- Upper support for the pivots of a three-bladed drone propeller, so that each pivot screw is held at both ends.
- Datum: the rotor's axis, on top of the pivot bushes.
- Pivots: three M4 button-head screws, 19 mm from the axis, 120° apart. Each clamps this part onto a bush 7 mm outside.
- Blade roots beneath are 16 mm wide, with washers 15 mm across.
- Midway between the pivots, 7.5 mm from the axis, sit three M3 cap screws. Their heads are 5.5 mm across, end 2 mm below this part and take a 2.5 mm key. They must be tightened with everything in place.
- Each blade pulls outward with about 420 N, shared with the support below.
- Outdoors; 600 a year.

Held only from below, each screw would bend like a peg. With this plate on top it carries its blade from both sides. Half of 420 N on a 4 mm screw in 2 mm of sheet is 210 / 8 = 26 MPa of bearing pressure, so 2 mm of 7075 is ample and light.

The part is flat, with no threads, and comes off the laser complete before it is anodised. Three 16 mm wide lobes cover the blade roots and the washers, and broad 24 mm radii join them.

The pivot holes are 4.3 mm. The holes over the motor screws are 4.5 mm: the 2.5 mm key passes, the 5.5 mm heads don't. A screw that works loose can rise 2 mm and is then held.

The part in FreeCAD (millimetres):

```python
"""Hub plate."""

import math
import FreeCAD as App
import Part
from FreeCAD import Vector

PROP_PCD = 15
HUB_PLATE_T = 2
PIVOT_R = 19
LOBE_R = 8
HUB_WAIST = 12
Z = Vector(0, 0, 1)


def polar(radius, angle):
    a = math.radians(angle)
    return Vector(radius * math.cos(a), radius * math.sin(a), 0)


def hub_outline():
    waist_r = 2 * HUB_WAIST
    # each waist arc is tangent to the flanks of two neighbouring lobes
    x = (LOBE_R + waist_r) / math.tan(math.radians(60))
    waist = polar((LOBE_R + waist_r) / math.sin(math.radians(60)) - waist_r, 60)
    start = Vector(x, -LOBE_R, 0)
    low = Vector(PIVOT_R, -LOBE_R, 0)
    tip = Vector(PIVOT_R + LOBE_R, 0, 0)
    high = Vector(PIVOT_R, LOBE_R, 0)
    end = Vector(x, LOBE_R, 0)
    next_start = App.Rotation(Z, 120).multVec(start)
    lobe = [
        Part.LineSegment(start, low).toShape(),
        Part.Arc(low, tip, high).toShape(),
        Part.LineSegment(high, end).toShape(),
        Part.Arc(end, waist, next_start).toShape(),
    ]
    edges = [e.rotated(Vector(0, 0, 0), Z, angle) for angle in (0, 120, 240) for e in lobe]
    return Part.Face(Part.Wire(edges))


plate = hub_outline().extrude(Z * HUB_PLATE_T)

holes = []
for angle in (60, 180, 300):  # the key reaches the hub's screws through these
    holes.append(Part.makeCylinder(2.25, HUB_PLATE_T + 2, polar(PROP_PCD / 2, angle) - Z))
for angle in (0, 120, 240):
    holes.append(Part.makeCylinder(2.15, HUB_PLATE_T + 2, polar(PIVOT_R, angle) - Z))

result = plate.cut(holes)
Part.show(result)
```
